Design the fixed housing of a robot's bending joint. It holds gear and motor, and carries the joint on its foot. Positions are in mm along the joint's axis from mid-plane.

- Output bearing, outside Ø96 × 8, from −41 to −33; its retainer has six M3 screws on Ø102.
- Gear ring Ø102 × 9, from −20 to −11, then a motor rim Ø102 × 2. Sixteen M3 screws on Ø94 clamp both forward, reaching 5 beyond the ring. The gear's Ø82 cup passes through toward the output.
- Gear and motor enter from the rear, after the output bearing.
- A bearing carrier Ø105 slides in last, from 41 to its stop at 30.5.
- Foot: plane 60 from the axis, four M5 screws on a 32 square, two Ø4 dowels 32 apart across the axis, Ø16 cable hole.
- A yoke sweeps round the other sides at radius 56.5.
- Load: 261 N·m at peak between gear and foot. Twelve are needed a year.

The order of entry decides the bore. Everything behind the gear must be wider than 102 mm, so the seat opens to Ø103 round the motor and to Ø105 for the carrier, whose stop is the step between them.

The gear ring bears on a web 5.5 mm thick with sixteen through threads. Its Ø86 bore lets the Ø82 cup pass. A separate shoulder, 3 mm thick, backs the output bearing.

Outside, the shell is Ø108, which leaves 2.5 mm round the motor. The foot is a block 44 × 52 mm, blended into the shell with R6.5. Its two far screws take 261 / (2 × 0.038) = 3.4 kN each, in about 11 mm of metal. The thin wall beside the foot is the place to test.

Four ribs to Ø111 lie over four of the six retainer threads and thicken the metal outside them from 1.5 to 3 mm.

I mill it from 6061, stress-relieve it and finish the seats last, so that released stress doesn't spoil them.

CAD program (CadQuery, mm):

```python
"""Pitch drum."""

from math import acos, cos, degrees, radians, sin
import cadquery as cq

FOOT = 60  # pitch axis to the sole of its drum
LEAD_IN, BREAK = 0.5, 0.3
SNUG = 0.01
SHIM = 0.5
BLEND = 6.5  # inside corners of milled outlines
WEB_T = 5.5
DRUM_WEB_BORE = 86
CASE_FRONT = 28
RIM_END = 30

SPLINE_D, SPLINE_T, SPLINE_PCD, SPLINE_SCREWS = 102, 9, 94, 16
MAIN_BEARING = (80, 96, 8)  # thin-section four-point bearing: bore, outside, width
BEARING_W = MAIN_BEARING[2]
SEAT_D = MAIN_BEARING[1] - 2 * SNUG
OUTER_SHOULDER = 92
RETAINER_PCD = 102
SHELL_D, SHELL_BORE = 108, 105
PITCH_CARTRIDGE_Z = -39
DRUM_HALF, DRUM_RIB_D, DRUM_RIB_W, DRUM_RIBS, DRUM_SHOULDER = 41, 111, 5, (-90, -30, 30, 90), 3
DRUM_ROOM_D = 103  # round the motor: gear and cartridge pass it, and its wall carries the foot
FOOT_W, FOOT_L, FOOT_SQUARE, FOOT_HOLE = 44, 52, 32, 16
IDLE_RING_FLOOR = 2


def polar(r, angle):
    return r * cos(radians(angle)), r * sin(radians(angle))


def blind_hole(d, depth, drill_d, drill_depth):
    """A tapped or reamed hole along +z, with its pilot drilled deeper."""
    return (
        cq.Workplane("XZ")
        .polyline([(0, 0), (d / 2, 0), (d / 2, depth), (drill_d / 2, depth),
                   (drill_d / 2, drill_depth), (0, drill_depth + 0.3 * drill_d)])
        .close()
        .revolve(360, (0, 0, 0), (0, 1, 0))
        .val()
    )


def ribbed(workplane, root_d, tip_d, width, angles, blend):
    """A circle with ribs whose flanks are arcs of the blend radius."""
    root, tip = root_d / 2, tip_d / 2
    top = degrees(width / 2 / tip)
    foot = top + degrees(acos((tip ** 2 + (root + blend) ** 2 - blend ** 2) / (2 * tip * (root + blend))))
    outline = workplane.moveTo(*polar(root, angles[0] - foot))
    for a, b in zip(angles, [*angles[1:], angles[0] + 360]):
        outline = (
            outline.radiusArc(polar(tip, a - top), blend)
            .threePointArc(polar(tip, a), polar(tip, a + top))
            .radiusArc(polar(root, a + foot), blend)
            .threePointArc(polar(root, (a + b) / 2), polar(root, b - foot))
        )
    return outline.close()


DRUM_SEAT = DRUM_HALF - BEARING_W
IDLE_SEAT = DRUM_SEAT - SHIM
IDLE_RING_Z = IDLE_SEAT - IDLE_RING_FLOOR
DRUM_WEB_END, GEAR_SEAT_END = PITCH_CARTRIDGE_Z + CASE_FRONT - SPLINE_T, PITCH_CARTRIDGE_Z + RIM_END + LEAD_IN
# (diameter, z)
DRUM_BORE = [(0, -DRUM_HALF), (SEAT_D + 2 * LEAD_IN, -DRUM_HALF), (SEAT_D, LEAD_IN - DRUM_HALF), (SEAT_D, -DRUM_SEAT), (OUTER_SHOULDER, -DRUM_SEAT),
             (OUTER_SHOULDER, DRUM_SHOULDER - DRUM_SEAT), (SHELL_BORE, DRUM_SHOULDER - DRUM_SEAT), (SHELL_BORE, DRUM_WEB_END - WEB_T), (DRUM_WEB_BORE, DRUM_WEB_END - WEB_T),
             (DRUM_WEB_BORE, DRUM_WEB_END), (SPLINE_D, DRUM_WEB_END), (SPLINE_D, GEAR_SEAT_END - LEAD_IN),
             (DRUM_ROOM_D, GEAR_SEAT_END), (DRUM_ROOM_D, IDLE_RING_Z), (SHELL_BORE, IDLE_RING_Z),
             (SHELL_BORE, DRUM_HALF - BREAK), (SHELL_BORE + 2 * BREAK, DRUM_HALF), (0, DRUM_HALF)]

shell = ribbed(
    cq.Workplane("XY", origin=(0, 0, -DRUM_HALF)), SHELL_D, DRUM_RIB_D, DRUM_RIB_W, DRUM_RIBS, BLEND
).extrude(2 * DRUM_HALF)

foot = (
    cq.Workplane("XY", origin=(0, 0, -FOOT_L / 2))
    .circle(SHELL_D / 2)
    .extrude(FOOT_L)
    .union(cq.Workplane("XY").box(FOOT, FOOT_W, FOOT_L).translate((-FOOT / 2, 0, 0)))
    .edges("|Z")
    .filter(lambda e: 1 - FOOT < e.Center().x < -1)
    .fillet(BLEND)
)

bore = (
    cq.Workplane("XZ")
    .polyline([(d / 2, z) for d, z in DRUM_BORE])
    .close()
    .revolve(360, (0, 0, 0), (0, 1, 0))
)

drum = shell.union(foot).cut(bore)

# web screws, M3 through
drum = (
    drum.copyWorkplane(cq.Workplane("XY", origin=(0, 0, DRUM_WEB_END - WEB_T)))
    .polarArray(SPLINE_PCD / 2, 180 / SPLINE_SCREWS, 360, SPLINE_SCREWS)
    .circle(3 / 2)
    .cutBlind(WEB_T)
)

# retainer screws, M3 blind
retainer_hole = blind_hole(3, 7.5, 2.5, 9)
drum = drum.cut(
    cq.Workplane("XY", origin=(0, 0, -DRUM_HALF))
    .polarArray(RETAINER_PCD / 2, 30, 360, 6)
    .eachpoint(lambda loc: retainer_hole.moved(loc), useLocalCoordinates=True)
)

# foot: M5 screws, reamed dowel holes and the middle hole
sole = cq.Workplane("YZ", origin=(-FOOT, 0, 0))
dowel_hole = blind_hole(4, 6, 3.8, 7)
drum = (
    drum.copyWorkplane(sole)
    .rarray(FOOT_SQUARE, FOOT_SQUARE, 2, 2)
    .circle(5 / 2)
    .cutBlind(13)
    .copyWorkplane(sole)
    .circle(FOOT_HOLE / 2)
    .cutBlind(10)
    .cut(
        sole.pushPoints([(FOOT_SQUARE / 2, 0), (-FOOT_SQUARE / 2, 0)])
        .eachpoint(lambda loc: dowel_hole.moved(loc), useLocalCoordinates=True)
    )
)

result = drum
```
